- Fixes and insulates the welded splice inside a solar cable junction, 1500 V DC.
- Datum: x from the junction's wide end; y and z from the middle cable's axis.
- Sheaths, 6.0 mm across and cross-linked: three end at x = 22, at y = 0 and ±10. A fourth starts at x = 53, y = 0.
- Bare copper, 3.2 mm across: one conductor runs straight from x = 22 to 53. The outer two bend in and lie against it from x = 40 to 50.
- An olefin elastomer is then moulded over this piece, in a cavity 31 wide and 15 high from x = 10 to 46, narrowing to 10.5 wide at x = 63. The cover needs 1.5 mm at the flanks, and its melt must not shift the splice.
- A lead may be pulled with 80 N.
- Air −40 to +85 °C; copper about 100 °C; flame class V0.
- 60,000 a year.

The splice has to be held still and insulated before the soft cover's melt reaches it. Flame-retardant polypropylene, injected round the cables, does this. It stays solid at 100 °C and is an olefin like the cover.

The body is 8.4 high, which leaves 2.6 over the copper and 3.3 for the cover. Its 28 width leaves 1.0 beside the outer sheaths and 1.5 for the cover.

Three studs on each face and three ribs on each flank stop 0.3 short of the cavity, so they centre the body while the cover fills.

Eight holes are left by tool pins that grip the sheath ends from above and below. They stay 3.2 clear of bare copper, and the cover fills them.

Four slots, 1.6 wide, go right through. The cover fills these too and locks on: if they took a whole 80 N pull, they would bear 80 / (4 × 1.6 × 8.4) = 1.5 MPa. They also split up the thickest plastic. Sides and slots have 1° of draft from the middle plane.

The part in build123d (millimetres):

```python
"""Inner mould. First shot, over the splice and the sheath ends"""

from math import cos, radians, sin
from build123d import *

DRAFT = 1
SINK = 0.5  # how far a feature reaches into the body that carries it
CABLE_D, CONDUCTOR_D = 6, 3.2
LEAD_PITCH = 10
JUNCTION_ROWS = [(0, 27.5, 7.5, 1.5), (10, 31, 15, 2.5), (46, 31, 15, 2.5), (63, 10.5, 15, 2.5), (74, 10.5, 15, 2.5), (85, 7.2, 7.2, 3)]
JUNCTION_L = JUNCTION_ROWS[-1][0]
INNER_PLAN = [(10, 14), (45, 14), (61, 4.2)]  # x, half width
INNER_H, INNER_EDGE = 8.4, 1.5
KEYS, KEY_W = [(20, LEAD_PITCH / 2, 15, 0), (44.5, 9.2, 15, -17)], 1.6  # x, y, length and angle of the slots that key the outer mould
SIDE_RIBS, STUDS = (15, 28, 41), [(23, LEAD_PITCH), (23, -LEAD_PITCH), (45, 0)]  # they centre the inner mould in the second tool
RIB_L, RIB_W, STUD_D, RIB_TAPER, RIB_PLAY = 6, 0.8, 2.4, 10, 0.3
BARE_START, BARE_END = 22, 53  # stripped length at the splice
SUPPORT_D, SUPPORT_INSET = 2.5, 4.5  # pins of the first tool, which hold each sheath's end from above and below
FAN_LEAD, FAN_R, FAN_ANGLE = 2, 10, 35
FAN_SLANT = (LEAD_PITCH - CONDUCTOR_D - 2 * FAN_R * (1 - cos(radians(FAN_ANGLE)))) / sin(radians(FAN_ANGLE))
LAP_L = 10  # the weld nugget, drawn as three rounds side by side


def turned(*outline):
    """A solid of revolution about X, from (x, diameter) corners."""
    with BuildPart() as part:
        with BuildSketch():
            Polygon(*[(x, d / 2) for x, d in outline], align=None)
        revolve(axis=Axis.X)
    return part.part


def rod(*steps):
    return turned((steps[0][0], 0), *steps, (steps[-1][0], 0))


def straight(d, start, end):
    return rod((start, d), (end, d))


def make_through_conductor():
    """The middle branch and the open lead are one cable, stripped here for the splice"""
    return straight(CONDUCTOR_D, BARE_START, BARE_END)


def make_side_conductor():
    """The stripped end of an outer branch, led in to lap the through conductor"""
    with BuildPart() as part:
        with BuildLine():
            first = Line((BARE_START, LEAD_PITCH), (BARE_START + FAN_LEAD, LEAD_PITCH))
            inward = JernArc(first @ 1, first % 1, FAN_R, -FAN_ANGLE)
            slant = PolarLine(inward @ 1, FAN_SLANT, -FAN_ANGLE)
            back = JernArc(slant @ 1, slant % 1, FAN_R, FAN_ANGLE)
            PolarLine(back @ 1, LAP_L, 0)
        with BuildSketch(Plane(first @ 0, z_dir=(1, 0, 0))):
            Circle(CONDUCTOR_D / 2)
        sweep()
    return part.part


def sheaths(reach):
    """The four cables where they lie in the junction, and that far out of it."""
    return [*(Pos(Y=k * LEAD_PITCH) * straight(CABLE_D, -reach, BARE_START) for k in (-1, 0, 1)), straight(CABLE_D, BARE_END, JUNCTION_L + reach)]


def splice():
    side = make_side_conductor()
    return [make_through_conductor(), side, Rot(X=180) * side]


def inner_body():
    with BuildPart() as part:
        with BuildSketch():
            Polygon(*[(x, -y) for x, y in INNER_PLAN], *INNER_PLAN[::-1], align=None)
        extrude(amount=INNER_H / 2, both=True, taper=DRAFT)
        levels = edges().group_by(Axis.Z)
        fillet([edge for edge in levels[0] + levels[-1] if abs(edge.center().Y) > INNER_EDGE], INNER_EDGE)
        with BuildSketch():
            for x, y, length, angle in KEYS:
                with Locations((x, y)):
                    SlotOverall(length, KEY_W, rotation=angle)
            mirror(about=Plane.XZ)
        extrude(amount=INNER_H, both=True, taper=-DRAFT, mode=Mode.SUBTRACT)
        _, width, height, _ = JUNCTION_ROWS[1]
        for turn in (Rot(), Rot(X=180)):
            with BuildSketch(turn * Plane.XY.offset(height / 2 - RIB_PLAY).location):
                with Locations(STUDS):
                    Circle(STUD_D / 2)
            extrude(amount=(INNER_H - height) / 2, taper=-RIB_TAPER)
            with BuildSketch(turn * Plane.XZ.offset(width / 2 - RIB_PLAY).location):
                with Locations([(x, 0) for x in SIDE_RIBS]):
                    SlotOverall(RIB_L, RIB_W)
            extrude(amount=INNER_PLAN[0][1] - width / 2, taper=-RIB_TAPER)
            with BuildSketch(turn * Plane.XY.offset(CABLE_D / 2 - SINK).location):
                with Locations(*[(BARE_START - SUPPORT_INSET, k * LEAD_PITCH) for k in (-1, 0, 1)], (BARE_END + SUPPORT_INSET, 0)):
                    Circle(SUPPORT_D / 2)
            extrude(amount=INNER_H / 2, taper=-DRAFT, mode=Mode.SUBTRACT)
    return part.part


with BuildPart() as part:
    add(inner_body())
    add(sheaths(0) + splice(), mode=Mode.SUBTRACT)

result = part.part
```
